The fixed jaw of a crate clamp is a frame with an upper and a lower rail that share the load equally. This is the lower rail. Lengths are from the back face of the beam that it joins.
- The beam's rail is 30 mm square tube with 3 mm corner radii. The two meet at right angles in a closed, flush corner.
- A gusset braces the inside of the corner as far as 98 mm.
- The jaw's end, with a 3 mm closing cap, is at 515 mm.
- The crate bears on a tab centred at 372 mm. It pushes the whole jaw outward with 1,400 N of grip, plus 390 N when the clamp is tipped.
- All tube ends must be closed. Used indoors.
- 40 a year.

To meet the beam flush, the rail is the same 30 mm square tube, cut at 45°. The mitre closes both tubes without a cap at the corner. Its long side is the jaw's outer side, 512 mm, which leaves 3 mm for the cap at the tip.

Half of 1,790 N acts 274 mm beyond the gusset: 245 Nm. With a 2.5 mm wall the section modulus is 2.2 cm³, so the stress is about 110 MPa. S355 tube takes that three times over.

The rail is only sawn and drilled. A 3 mm vent in its underside, 55 mm from the tip, lets hot air out while the last seam is closed. It sits beyond the tab, where the bending has gone.

The part in build123d (millimetres):

```python
"""Jaw rail."""

from build123d import *

VENT, VENT_AT = 3, 55  # vent of a closed tube, and how far from its end
RAIL = 30
RAIL_WALL = 2.5
RAIL_R = 3
CAP_PLATE_T = 3
BEAM_X = 75
JAW_TIP = 590
RIVET_NUT_HOLE = 7
HIGH = (Align.CENTER, Align.CENTER, Align.MAX)
Z = Vector(0, 0, 1)


def aim(origin, z, x=None):
    """A place whose z, and if given whose x, point along those directions."""
    return Plane(origin, x_dir=x, z_dir=z).location


def pierced(places, d, depth):
    """Holes through one wall, going in against each place's z."""
    with Locations(*places):
        Cylinder(d / 2, depth, align=HIGH, mode=Mode.SUBTRACT)


def tube_section(side, wall, r, plane=Plane.XY):
    with BuildSketch(plane) as sketch:
        RectangleRounded(side, side, r)
        RectangleRounded(side - 2 * wall, side - 2 * wall, max(r - wall, 0.5), mode=Mode.SUBTRACT)
    return sketch.sketch


NEAR_RAIL_L = JAW_TIP - CAP_PLATE_T - BEAM_X
length = NEAR_RAIL_L
mitre = 1
nuts = ()

with BuildPart() as part:
    extrude(tube_section(RAIL, RAIL_WALL, RAIL_R, Plane.YZ), length)
    if mitre:
        split(bisect_by=Plane((RAIL / 2, 0, 0), z_dir=(1, -mitre, 0)))
    pierced([aim((length - VENT_AT, 0, -RAIL / 2), -Z)], VENT, RAIL_WALL)
    if nuts:
        pierced([Pos(x, 0, RAIL / 2) for x in nuts], RIVET_NUT_HOLE, RAIL_WALL)

result = part.part
```
